Each driven wheel of a skid-turning carrier overhangs its bearings on a rotating shaft, and 300 such shafts are needed a year. From the inner bearing's inner face, two 25 mm bore bearings occupy 0 to 15 and 50 to 65 mm with a loose spacer between them, a gear 65 to 88.5 mm, a 35 mm lip seal 93.5 to 100.5 mm, and the wheel's hub 134.5 to 182.5 mm; gear and hub have 25 mm bores for 8 x 7 mm keys, and all must be held endwise. The wheel's middle is at 195.5 mm. In a laden turn it brings 700 N upward and 450 N sideways at the ground, 140 mm below the axis, along with up to 51 N m of drive torque; outside the seal there is mud.

The weakest section is the gear's keyway, just outside the outer bearing. Bending there is 700 x 0.129 + 450 x 0.140 = 153 N m. With a slot 4 mm deep, a 25 mm shaft keeps a section modulus of about 1,250 mm³, so the stress is 122 MPa. It reverses with every turn of the wheel beside a notch, which is why I take heat-treated 42CrMo4.

A 35 mm collar fills the 46 mm between gear and hub. It is the stop for both, and the seal runs on it.

The shaft is 180.5 mm long and ends 1 mm inside the bearing at one end and the hub at the other. Washers under M10 screws therefore press on those parts and not on the shaft. The threads are 24 mm deep.

It is turned, the keyways are milled 20 and 32 mm long, the seal track is induction hardened, and the bearing seats and seal track are ground.

Heat treatment alone would leave the seal track too soft. Heat-treated 42CrMo4 has about 30 HRC, and a lip seal with mud outside needs 55, or grit under the lip wears a groove in the collar and lets the mud in. Before grinding, the collar is therefore induction hardened to at least 55 HRC, about 1 mm deep, from 91 to 103 mm from the inner bearing's inner face. That reaches 2.5 mm past the seal at each end, and stops 2.5 mm short of the gear's shoulder, so that the keyway beyond it keeps its tougher steel.

The model, in CadQuery:

```python
"""Axle. Ground k5 seats for 6205 bearings, keyways DIN 6885 8 x 7, and M10 in each end. Its inner end is z = 0, 1 mm from the inner bearing's inner face toward the wheel."""

import cadquery as cq

PLATE_Y = 263.5
SEAL_D = 35
AXLE_D = 25
BEARING_W = 15
BEARING_SPAN = 50
HOUSING_LIP = 3
GEAR_Y = PLATE_Y - HOUSING_LIP
OUTER_BEARING_Y = GEAR_Y - BEARING_W
INNER_BEARING_Y = OUTER_BEARING_Y - BEARING_SPAN
GEAR_L = 23.5
KEY_W = 8
KEY_H = 7
KEY_DEPTH = 4
GEAR_KEY_L = 20
HUB_KEY_L = 32
HUB_Y = 330
HUB_L = 48
AXLE_SHORT = 1
AXLE_TAP_DEPTH = 24
AXLE_Y = INNER_BEARING_Y + AXLE_SHORT
AXLE_L = HUB_Y + HUB_L - AXLE_SHORT - AXLE_Y
AXLE_COLLAR = (GEAR_Y + GEAR_L - AXLE_Y, HUB_Y - AXLE_Y)
AXLE_KEYS = [(GEAR_Y + GEAR_L / 2 - AXLE_Y, GEAR_KEY_L), (HUB_Y + HUB_L / 2 - AXLE_Y, HUB_KEY_L)]
PILOT = {5: (4.2, 2.5), 10: (8.5, 4.5), 12: (10.2, 5.5), 20: (17.5, 7.5)}  # tap drill, and its depth beyond a blind thread


def tapped(body, end, d, depth):
    """A blind thread in the middle of an end face, with its pilot hole."""
    drill, beyond = PILOT[d]
    return body.faces(end).workplane().cboreHole(drill, d, depth, depth + beyond)


collar = (
    cq.Workplane("XY", origin=(0, 0, AXLE_COLLAR[0]))
    .circle(SEAL_D / 2)
    .extrude(AXLE_COLLAR[1] - AXLE_COLLAR[0])  # seal track, z = 90 to 102: induction hardened to at least 55 HRC, then ground
    .faces("<Z or >Z")
    .edges()
    .chamfer(1)
)
axle = (
    cq.Workplane("XY")
    .circle(AXLE_D / 2)
    .extrude(AXLE_L)
    .faces("<Z or >Z")
    .edges()
    .chamfer(1)
    .union(collar)
)
for end in ("<Z", ">Z"):
    axle = tapped(axle, end, 10, AXLE_TAP_DEPTH)
for z, length in AXLE_KEYS:
    keyway = (
        cq.Workplane("YZ", origin=(AXLE_D / 2 - KEY_DEPTH, 0, z))
        .slot2D(length, KEY_W, 90)
        .extrude(KEY_H)
    )
    axle = axle.cut(keyway)

result = axle
```
